A laser cutting head of 1.8 kg rides on a small motorised slide that keeps its nozzle at the right height. This part joins the head to the slide's carriage.

Carriage face and head face are parallel and 45 mm apart; the laser beam runs 30 mm beyond the head face. Heights are along the beam and grow toward the nozzle. The carriage has M5 threads 10 mm either side of centre, at 22 and 48 mm. The head's M5 screws come through it from the front, 19 mm either side, at 6 and 58 mm. From 72 mm on, the head's focus ring stands 3 mm behind the head face and must not be touched. The slide's fixed rail lies 2 mm behind the carriage face and must not be touched; nor must its motor mount, which stands 16 mm in front of that face and ends at height -20 mm.

The slide moves ±15 mm at 250 mm/s and can push with 1,500 N if the nozzle strikes something. The head has to be earthed. 300 are needed a year.

The part is a 45 mm thick spacer with a screw pattern on each face. I mill it from 6061-T6 plate, which is light to move and has no joints to shift.

It measures 52 x 73 mm, enough to back all four head screws, and starts at -3 mm, 2 mm clear of the motor mount at full travel. It ends at 70 mm, 2 mm short of the focus ring. The rear is one flat face, so it passes over the rail with the full 2 mm.

The carriage screws cannot be reached once the head is on, and through 45 mm they would be long. A pocket of 34 x 40 mm from the front leaves a 10 mm floor for them. It also removes about 0.12 kg, and the 9 mm side walls keep the section stiff.

A 1,500 N blow at the beam gives 1,500 N x 75 mm = 112 N m. Even if the 26 mm screw spacing took it alone, each would see 2.2 kN, well within an M5. The head's M5 threads are 12 mm deep. An M4 thread in one side takes the earth wire.

CAD program (FreeCAD, mm):

```python
"""Head bracket. X runs forward from the robot's wrist centre, so the carriage face is at X = 258; Z is the height along the beam and grows toward the nozzle."""

import math
import FreeCAD as App
import Part
from FreeCAD import Vector

PITCH = {3: 0.5, 4: 0.7, 5: 0.8, 6: 1, 8: 1.25, 10: 1.5, 12: 1.75, 16: 2, 20: 2.5}
TAP_DRILL = {3: 2.5, 4: 3.3, 5: 4.2, 6: 5, 8: 6.8, 10: 8.5, 12: 10.2, 16: 14, 20: 17.5}
CLEAR = {3: 3.4, 4: 4.5, 5: 5.5, 6: 6.6, 8: 9, 10: 11, 12: 13.5, 16: 18, 20: 22}
DRILL_POINT = 140


def grid(firsts, seconds):
    return [(a, b) for a in firsts for b in seconds]


def both(value):
    return (-value, value)


HEAD_EARTH = (290, 40)
EARTH_TAP = 6
CARRIAGE_X = 258
HEAD_X = 303
CARRIAGE_SCREWS, HEAD_SCREWS = grid(both(10), (22, 48)), grid(both(19), (6, 58))
BRACKET_Y = 26
BRACKET = (*both(BRACKET_Y), -3, 70, 4)


def spot(axis, level, a, b):
    """The point at that level along X, Y or Z; a and b are its other two coordinates, in order."""
    return Vector(*{"X": (level, a, b), "Y": (a, level, b), "Z": (a, b, level)}[axis[-1]])


def outward(way):
    return -1 if way[0] == "-" else 1


def toward(way):
    return spot(way, outward(way), 0, 0)


def plate(start, end, y0, y1, z0, z1, r):
    """A block from start to end along X, its four long edges rounded."""
    box = Part.makeBox(end - start, y1 - y0, z1 - z0, Vector(start, y0, z0))
    return box.makeFillet(r, [e for e in box.Edges if e.BoundBox.XLength > 1])


def drilled(way, top, floor, d, spots):
    depth = abs(top - floor)
    tip = d / 2 / math.tan(math.radians(DRILL_POINT / 2))
    inward = toward(way) * -1
    bodies = []
    for at in spots:
        bodies.append(Part.makeCylinder(d / 2, depth, spot(way, top, *at), inward))
        bodies.append(Part.makeCone(d / 2, 0, tip, spot(way, floor, *at), inward))
    return bodies


def pilot_hole(m, depth):
    """Diameter and depth of the hole that is drilled first."""
    return TAP_DRILL[m], depth + 2 * PITCH[m]


def tapped(way, top, depth, m, spots):
    d, deep = pilot_hole(m, depth)
    threads = [Part.makeCylinder(m / 2, depth, spot(way, top, *at), toward(way) * -1) for at in spots]
    return threads + drilled(way, top, top - outward(way) * deep, d, spots)


part = plate(CARRIAGE_X, HEAD_X, *BRACKET)

# screw pocket
part = part.cut(plate(CARRIAGE_X + 10, HEAD_X, -17, 17, 15, 55, 7))

carriage_screws = drilled("-X", CARRIAGE_X, CARRIAGE_X + 11, CLEAR[5], CARRIAGE_SCREWS)
head_screws = tapped("+X", HEAD_X, 12, 5, HEAD_SCREWS)
earth_screw = tapped("-Y", -BRACKET_Y, EARTH_TAP, 4, [HEAD_EARTH])
for body in carriage_screws + head_screws + earth_screw:
    part = part.cut(body)

result = part.removeSplitter()
Part.show(result)
```
